The motor and pinion of a rack drive sit on a plate that swings by about 1 degree, so that the pinion can follow its rack. This pin is the hinge, and hangs the plate from a fixed carrier.

Heights from the carrier's underside, up positive:
- Carrier: 0 to 12 mm, with a reamed 10 mm hole.
- Spacer collar: -13.9 to 0 mm, bore 10.2 mm, outside 22 mm.
- Swing plate: -26 to -14 mm, with a bronze bush of 14 mm bore through its full thickness. It needs about 0.1 mm of end play.
- Screw heads on the rack pass under the pin at -31 mm.

At stall the pinion pushes 600 N along the rack and 265 N away from it, both at -42 mm; a spring adds 230 N at -20 mm. Tools reach the pin only from above. Workshop dust. 360 a year.

The plate has to swing while the pin is clamped hard, so the pin is stepped. A 13.96 mm journal, 12.1 mm long, runs in the bush and gives the 12 mm plate its 0.1 mm of play. Its shoulder then clamps the collar against the carrier.

The head is 22 mm wide, to carry the plate, and only 3 mm thick: it ends at -29 mm, 2 mm above the rack's screws.

Above the shoulder a 9.98 mm shank fits the reamed hole and ends in an M10 thread for a lock nut. The loads add up to about 32 N m at the carrier. Bare, the shank would see 32 × 32 000 / (π × 10³) = 326 MPa, so the nut is set to about 10 kN and the clamped collar takes the bending.

A 4 mm hexagon socket in the top end holds the pin during tightening. It is turned from free-cutting bar, broached and blackened.

The model, in FreeCAD:

```python
"""Swing pin. z = 0 is the upper face of its head, 26 mm below the carrier's underside; up is positive."""

import math
import FreeCAD as App
import Part
from FreeCAD import Vector

DRILL_POINT = 0.3  # per diameter: a 118 degree point

SWING_T = 12
SWING_DROP = 14
PIN_D = 14
PIN_HEAD_D = 22
PIN_HEAD_T = 3
PIN_PLAY = 0.1
PLATE_T = 12


def hexagon(across, z0, z1):
    radius = across / 2 / math.cos(math.radians(30))
    corners = [Vector(radius * math.cos(math.radians(a)), radius * math.sin(math.radians(a)), z0) for a in range(0, 360, 60)]
    return Part.Face(Part.makePolygon(corners + corners[:1])).extrude(Vector(0, 0, z1 - z0))


def hex_socket(shape, across, top):
    """A drilled and broached socket for a hex key, as deep as it is wide, in the end face at that height."""
    depth = across + 2
    point = DRILL_POINT * across
    shape = shape.cut(hexagon(across, top - across, top))
    shape = shape.cut(Part.makeCylinder(across / 2, depth, Vector(0, 0, top - depth)))
    shape = shape.cut(Part.makeCone(0, across / 2, point, Vector(0, 0, top - depth - point)))
    return shape.removeSplitter()


def turned(profile):
    """Revolves (radius, z) about Z."""
    points = [Vector(r, 0, z) for r, z in profile]
    face = Part.Face(Part.makePolygon(points + points[:1]))
    return face.revolve(Vector(0, 0, 0), Vector(0, 0, 1), 360)


PIN_JOURNAL, PIN_SHANK, PIN_THREAD, PIN_KEY = SWING_T + PIN_PLAY, SWING_T + SWING_DROP + PLATE_T - 3, 17, 4
SWING_PIN = [(0, -PIN_HEAD_T), (PIN_HEAD_D / 2 - 0.5, -PIN_HEAD_T), (PIN_HEAD_D / 2, 0.5 - PIN_HEAD_T), (PIN_HEAD_D / 2, 0), (PIN_D / 2 - 0.02, 0),
             (PIN_D / 2 - 0.02, PIN_JOURNAL), (4.99, PIN_JOURNAL), (4.99, PIN_SHANK + PIN_THREAD - 1), (4, PIN_SHANK + PIN_THREAD), (0, PIN_SHANK + PIN_THREAD)]


def make_swing_pin():
    pin = turned(SWING_PIN)
    return hex_socket(pin, PIN_KEY, PIN_SHANK + PIN_THREAD)  # a key holds the pin while its nut is tightened


result = make_swing_pin()
Part.show(result)
```
